In a robot's elbow a small motor drives the forearm's hollow roll axis by a toothed belt. This part holds the motor, and also steadies the wires that enter the hollow axis. Distances are from that axis.

- Two posts with M4 threads stand 59.7 out, 29 either side of the motor's centre. Their faces look rearwards.
- The motor hangs behind: 0.7 kg, 40 mm square, 30 mm pilot, 6 mm flange, two M4 clearance holes opposite each other on a 46 circle, the upper one nearer the axis. Its shaft points forwards.
- The motor must shift 2 mm either way, towards and away from the axis, to tension the belt.
- Belt pull: 0.48 N m on a 30.6 mm pulley, and up to three times that for a second, plus tension.
- A 7.2 mm wire bundle must be tied within 2 mm of the axis, 15 to 20 mm behind the motor's mounting face.
- The axis's pulley turns 1 mm ahead of the posts' faces.
- 400 a year.

One piece does both jobs, because the motor sits only 59.7 mm from the axis. It is 4 mm DC01 sheet, laser cut, bent once and zinc plated.

The belt pulls 0.48 / 0.0153 = 31 N before tension, and 94 N at its peak, still little for 4 mm steel on two screws. The thickness is there for the threads: M4 gets over five turns, so the motor's screws go in from behind and need no nuts beside the pulley.

Two slots, 4.5 × 8.5 mm, let the plate slide 2 mm either way along the belt. A 30.3 mm hole centres the motor.

From the plate a 10 mm wide arm reaches towards the axis and bends rearwards as a 24 mm tongue. Its face lies 3.6 mm off the axis, half the bundle's thickness, so wires tied to it run on the centre, or at most 2 mm off it once the belt is tensioned. Bending it away from the pulley keeps the front flat.

The part in CadQuery (millimetres):

```python
"""J4 motor plate; J4 is the forearm's roll axis.
The origin is the motor's centre on its mounting face, with +z forwards and +y up; the roll axis runs along z at x = -59.7."""

import math
import cadquery as cq


def both_sides(half):
    """The whole of an outline that is symmetric about v = 0, from its lower half."""
    return half + [(u, -v, r) for u, v, r in reversed(half) if v]


PLATE = 4
CLEAR = {3: 3.4, 4: 4.5, 5: 5.5, 6: 6.6, 8: 9, 10: 11, 12: 13.5, 16: 18}
WRIST_MOTOR_PILOT, WRIST_MOTOR_CIRCLE, WRIST_MOTOR_SCREW = 30, 46, 4
BELT_PITCH = 3
J4_BELT = (44, 32, 78)
WRIST_BUNDLE = 7.2
TONGUE = (10, 24)
J4_PLATE_SLOTS = [(0, -29), (0, 29)]


def belt_span(teeth):
    """The distance between the pulleys at which a belt is taut."""
    driven, driver, belt = (count * BELT_PITCH for count in teeth)
    free = (belt - (driven + driver) / 2) / 4
    return free + math.sqrt(free ** 2 - ((driven - driver) / math.tau) ** 2 / 2)


J4_MOTOR_AT = (belt_span(J4_BELT), 0)
TONGUE_AT = WRIST_BUNDLE / 2 - J4_MOTOR_AT[0]


def j4_plate_outline(tip):
    """The flat part of the plate, with its arm as far as tip; the bent tongue is made separately."""
    half = TONGUE[0] / 2
    return both_sides([(tip + 2, 2 - half, 2), (-26, -half - 4, -4), (-17, -18, 5), (-6, -30, 6), (6, -30, 6), (17, -18, 5)])


def tangents(outline):
    """For each circle of an outline: where its arc begins, its middle, and where it ends."""
    normals = [math.atan2(b[1] - a[1], b[0] - a[0]) - math.acos((a[2] - b[2]) / math.dist(a[:2], b[:2]))
               for a, b in zip(outline, outline[1:] + outline[:1])]
    arcs = []
    for k, (u, v, r) in enumerate(outline):
        start = normals[k - 1]
        sweep = (normals[k] - start) % math.tau if r > 0 else -((start - normals[k]) % math.tau)
        arcs.append([(u + r * math.cos(start + sweep * t), v + r * math.sin(start + sweep * t)) for t in (0, 0.5, 1)])
    return arcs


def sketch(outline):
    first, *others = tangents(outline)
    wire = cq.Workplane("XY").moveTo(*first[0]).threePointArc(first[1], first[2])
    for start, middle, end in others:
        wire = wire.lineTo(*start).threePointArc(middle, end)
    return wire.close()


flat = (
    sketch(j4_plate_outline(TONGUE_AT + 10))
    .extrude(PLATE)
    .faces(">Z").workplane(origin=(0, 0, 0))
    .pushPoints([(0, 0)]).hole(WRIST_MOTOR_PILOT + 0.3)
    .polarArray(WRIST_MOTOR_CIRCLE / 2, 135, 360, 2).hole(WRIST_MOTOR_SCREW)
    .pushPoints(J4_PLATE_SLOTS).slot2D(4 + CLEAR[4], CLEAR[4]).cutThruAll()
)

angle = (
    cq.Workplane("XZ")
    .moveTo(TONGUE_AT + PLATE, -TONGUE[1])
    .lineTo(TONGUE_AT + PLATE, -PLATE)
    .tangentArcPoint((TONGUE_AT + 2 * PLATE, 0), relative=False)
    .lineTo(TONGUE_AT + 20, 0)
    .lineTo(TONGUE_AT + 20, PLATE)
    .lineTo(TONGUE_AT + 2 * PLATE, PLATE)
    .tangentArcPoint((TONGUE_AT, -PLATE), relative=False)
    .lineTo(TONGUE_AT, -TONGUE[1])
    .close()
    .extrude(TONGUE[0] / 2, both=True)
    .edges("|X and <Z").fillet(2)
)

result = angle.union(flat)
```
